On each side of a stacker's mast a cable loom climbs to a control cabinet. This part guides and shields the loom where it crosses from the mast to the cabinet.

- The loom is 10 mm thick and may not be bent tighter than 35 mm.
- It comes up beside the mast rail, 8 mm forward of the rail's rear edge, and can enter this part from about 42 mm forward at a height of 1,092 mm.
- The rail is 100 mm deep, and its flat steel side is 11 mm from the loom's plane.
- The cabinet's floor is 1,155 mm above ground. Its entry hole is 34 mm wide, centred 218 mm forward of the rail's rear edge, in the loom's plane.
- The cabinet comes off without this part, so the two may not be joined.
- Passing loads and hands can knock it.
- The loom may not rub on a sawn edge: a bought plastic bush, pressed into each end of this part, covers it.

Both sides use the same piece: 400 a year.

A steel tube of 22 x 2 mm does this with one bend. Its radius is the 11 mm between loom and rail, so it lies against the rail and can be welded straight to it, with no clip. The 2 mm wall stands both the weld and knocks. The 18 mm bore takes the end bushes, and the 15 mm that they leave open lets the 10 mm loom be pulled through.

The tube rises at 13° from the mast, then turns up through 77° into the cabinet. The bend's centreline radius is 44 mm, twice the tube's diameter and more than the loom's 35. Since the whole path lies in one plane, the same piece fits both sides.

It passes the floor's hole with at least 2 mm all round, also while the cabinet is lifted off. It ends 60 mm above the floor, which keeps the loom clear of the hole's edge. S235 tube bends and welds easily.

CAD program (build123d, mm):

```python
"""Conduit. Leads a loom from the mast's side up into the cabinet."""

import math
from build123d import *

CONDUIT_D, CONDUIT_WALL, CONDUIT_R, CONDUIT_SLOPE = 22, 2, 44, 13
CONDUIT_START, CONDUIT_X, CONDUIT_TOP = (42, 1092), 222, 1215


def conduit_corner():
    x, z = CONDUIT_START
    return CONDUIT_X, z + (CONDUIT_X - x) * math.tan(math.radians(CONDUIT_SLOPE))


with BuildPart() as tube:
    with BuildLine(Plane.XZ) as path:
        FilletPolyline(CONDUIT_START, conduit_corner(), (CONDUIT_X, CONDUIT_TOP), radius=CONDUIT_R)
    with BuildSketch(Plane((CONDUIT_X, 0, CONDUIT_TOP))):
        Circle(CONDUIT_D / 2)
        Circle(CONDUIT_D / 2 - CONDUIT_WALL, mode=Mode.SUBTRACT)
    sweep(path=path.line)

result = tube.part
```
